White cells crossing a laser beam scatter light, and this part, 15 mm behind the stream, lets only chosen angles reach three photodiodes in a row across the stream: 3 to 7 and 29 to 40 degrees on one side of the beam, 12 to 24 on the other. The first 4 mm of the path is quartz, the rest air; the direct beam arrives about 0.3 mm wide across the stream and has to be stopped. It is clamped on the end of a 34 mm square bench, over a 25 mm bore, by M3 screws at (−12.5, −13) and (12.5, 13) mm from the beam, at 2,000 a year.

Angles become distances from the beam: 11 mm of air plus 4 mm of quartz, in which the light runs flatter. For 12 and 24 degrees that gives 2.9 and 6.1 mm, so a 3 mm hole at 4.5 mm passes the middle band. The others are a 1 mm hole at 1.2 and a 4 mm hole at 9.5. All lie within the bore's 12.5 mm radius.

The narrow band is the critical one. Its hole begins 0.7 mm from the axis, while the beam reaches only 0.2, so half a millimetre of metal separates them.

Laser-cut stainless sheet holds such a web cleanly, and at 0.5 mm thick it hardly shades slanting light. The plate, 32 x 34, is blackened, because it takes the direct beam and a bright surface would throw it back into the bench. Two 3.4 mm holes, set diagonally, hold it, but with 0.2 mm of play each way. The beam is still stopped, with 0.3 mm of metal to spare, yet the narrow band could slip by 0.8 degrees, so the plate's 34 mm edges must be set 1 mm inside the bench's sides before the screws are tightened.

The plate also fits half a turn round, which puts every window on the wrong side of the beam. A notch, 2 mm wide and 2 mm deep, in the edge nearest the 4 mm hole shows even when clamped which way round it sits: it belongs on the side where the detector board juts out past the bench. In the middle of that edge it would run 0.5 mm into the 26 mm window of the hood behind the plate, and let room light in to the photodiodes. So it lies 10 mm off the middle, towards the corner without a screw, where 2.4 mm of the hood separates it from that window.

CAD program (OpenSCAD, mm):

```openscad
// Scatter mask.

$fn = 96;

eps = 0.01;

CLEAR_3 = 3.4;  // clearance hole for M3
MASK_T = 0.5;
BANDS = [[1.2, 1], [-4.5, 3], [9.5, 4]];  // mask windows, place and size: 3 to 7, 12 to 24 and 29 to 40 degrees
MASK_SIZE = [32, 34];
CORNER_R = 1;
OPTIC_HOLES = [[-12.5, -13], [12.5, 13]];
NOTCH = 2;  // width and depth; marks the edge nearest the 4 mm window
NOTCH_Y = -10;  // off the middle, to stay clear of the hood's window

module rod(d, z0, z1) {
    translate([0, 0, z0])
        cylinder(d = d, h = z1 - z0);
}

module holes(places, d, depth = 4) {
    for (p = places)
        translate(p)
            rod(d, -depth - eps, 2);
}

module plate(t = MASK_T, windows = BANDS) {
    difference() {
        translate([0, 0, -t])
            linear_extrude(t)
                offset(r = CORNER_R)
                    square([MASK_SIZE[0] - 2 * CORNER_R, MASK_SIZE[1] - 2 * CORNER_R], center = true);

        holes(OPTIC_HOLES, CLEAR_3, t);
        for (w = windows)
            holes([[w[0], 0]], w[1], t);

        // Shows which way round the plate sits
        translate([MASK_SIZE[0] / 2 - NOTCH, NOTCH_Y - NOTCH / 2, -t - eps])
            cube([NOTCH + eps, NOTCH, t + 2 * eps]);
    }
}

plate();
```
